A die bonder takes lead frames from magazines and returns them to magazines, which then go by hand to the curing oven. Please design the magazine; 900 a year.

Frames are 230 x 70 x 0.2 mm and carry dies up to 1 mm high on top. They slide in and out lengthwise, at either end. At least 16 must fit. The oven's places measure 270 x 90 x 135 mm.

On the machine the magazine stands between guides 241 mm apart, along its length. A fork lifts it from below, with the frames' middle 39 mm from the fork's back plate, against which the magazine rests. The lowest frame lies 12 mm over the fork. A pad, which can close to anything from 118 to 127 mm above the fork, presses the magazine down with 100 N. Operators wear gloves.

Every frame slides along the same straight path, so one constant section does the whole job. That is an extrusion: 6063-T6, sawn, with its ends milled to 240 mm. This leaves 1 mm between the guides and 5 mm beyond each end of a frame.

The section is 78 mm wide, which puts the frames' middle 39 mm from the back plate, and 120 mm high, inside the pad's range. Twenty slots at 5 mm pitch start 12 mm up. Each is 71 mm wide and 3 mm high, so a 70 mm frame has 1 mm of side play. The space between the side walls is 65 mm, so a centred frame rests on 2.5 mm along each edge and its dies touch nothing.

The walls are 6.5 mm thick, and 3.5 mm behind a slot. Ten upright flutes, milled into each side 8 mm wide and only 1 mm deep, give gloves a grip and still leave 2.5 mm there.

The part in CadQuery (millimetres):

```python
"""Magazine."""

import cadquery as cq

LEAD_FRAME, MAGAZINE, SLOT_PITCH, SLOT_COUNT, FIRST_SLOT = (230, 70, 0.2), (240, 78, 120), 5, 20, 12


def make_magazine():
    length, wide, high = MAGAZINE
    opening = (
        cq.Workplane("YZ", origin=(0, 0, high / 2))
        .rect(LEAD_FRAME[1] - 5, high - 10)
        .extrude(length / 2, both=True)
    )
    slots = (
        cq.Workplane("YZ")
        .pushPoints([(0, FIRST_SLOT + k * SLOT_PITCH + 3 / 2) for k in range(SLOT_COUNT)])
        .rect(LEAD_FRAME[1] + 1, 3)
        .extrude(length / 2, both=True)
    )
    flutes = cq.Workplane("XY").rarray(22, wide, 10, 2).rect(8, 2).extrude(high)  # grip flutes
    return (
        cq.Workplane("XY")
        .box(length, wide, high, centered=(True, True, False))
        .edges("|X")
        .fillet(1.5)
        .cut(opening)
        .cut(slots)
        .cut(flutes)
    )


result = make_magazine()
```
